Between a valve's plastic stem and the steel output shaft of its actuator sits one loose part that passes the torque on. Heights are from the top of the valve's flange.

- Below: the stem's square, 19.1 mm across flats at 0.5 mm, narrowing to 18.9 mm at its top at 11 mm; corners turned to 24.8 mm diameter.
- Above: the shaft's end face at 15 mm, with a square socket 11.05 mm across and 12 mm deep, its flats parallel to the stem's.
- Round it: a clear hole 33 mm across.
- Torque: 25 N m at most, both ways, a quarter turn at a time.
- The actuator is lowered on blind, so the part must find its socket.
- Damp air; it may stand for years and must still come apart.
- 10,000 a year.

Two different squares on one axis, both with straight walls, suit pressing and sintering. Stainless powder keeps the part from rusting onto the shaft in damp air.

The upper square is the weak section. At 10.9 mm across it carries 25,000 / (0.208 × 10.9³) = 93 MPa in shear, which a torque test on first samples must prove. Its corners are rounded to 1 mm, and the last 1.2 mm tapers so that it enters the socket blind.

The lower socket is 19.25 mm across, with corners on a 25.2 mm circle, which slips over the stem's drafted square. A 32 mm outside leaves 3.4 mm of wall at those corners and still clears the 33 mm hole. The part rests on the stem's top. Its shoulder ends at 14.7 mm, 0.3 mm below the shaft's face, so the actuator never presses on the stem.

The model, in FreeCAD:

```python
"""Coupling. Heights from the centre of the valve's ball, 64 mm below the top of its flange, unless noted."""

import math

import FreeCAD as App
import Part
from FreeCAD import Vector

AXIS_Z = 66  # pipe axis above the foot of the stand
SEAM_Z = 198  # joint of the actuator's housing and cover, above the same foot
FLANGE_Z = 64
STEM_R = 12.5
STEM_SQUARE = 19
STEM_TOP = 75
COUPLING_R, SQUARE, SQUARE_LEAD = 16, 11, 1.2  # ISO 5211 square of 11
PLAY = 0.3
SHAFT_Z = -53  # the shaft's end face, from that joint of housing and cover
SHOULDER_Z = FLANGE_Z + 0.5


def squared(r, across, z0, z1):
    """A circle with four flats."""
    round_bar = Part.makeCylinder(r, z1 - z0, Vector(0, 0, z0))
    square_bar = Part.makeBox(across, across, z1 - z0, Vector(-across / 2, -across / 2, z0))
    return round_bar.common(square_bar)


def rounded(width, r, z):
    a = width / 2
    b = a - r
    c = b + r * math.sqrt(0.5)
    side = Part.LineSegment(Vector(a, -b, z), Vector(a, b, z)).toShape()
    corner = Part.Arc(Vector(a, b, z), Vector(c, c, z), Vector(b, a, z)).toShape()
    edges = []
    for angle in (0, 90, 180, 270):
        for edge in (side, corner):
            edges.append(edge.rotated(Vector(0, 0, 0), Vector(0, 0, 1), angle))
    return Part.Wire(edges)


COUPLING_TOP = SEAM_Z + SHAFT_Z - AXIS_Z - PLAY


def coupling_square(z, inset=0):
    return rounded(SQUARE - 0.1 - 2 * inset, 1 - inset / 2, z)


nose = COUPLING_TOP + SQUARE - SQUARE_LEAD
lead_in = Part.makeLoft(
    [coupling_square(nose, 0.2), coupling_square(nose + SQUARE_LEAD, SQUARE_LEAD)],
    True,  # solid
    True,  # ruled
)
body = Part.makeCylinder(COUPLING_R, COUPLING_TOP - SHOULDER_Z - 0.5, Vector(0, 0, SHOULDER_Z + 0.5))
square = Part.Face(coupling_square(COUPLING_TOP)).extrude(Vector(0, 0, nose - COUPLING_TOP))
socket = squared(STEM_R + 0.1, STEM_SQUARE + 0.25, SHOULDER_Z, STEM_TOP)
coupling = body.fuse(square).fuse(lead_in).cut(socket).removeSplitter()

result = coupling
Part.show(result)
```
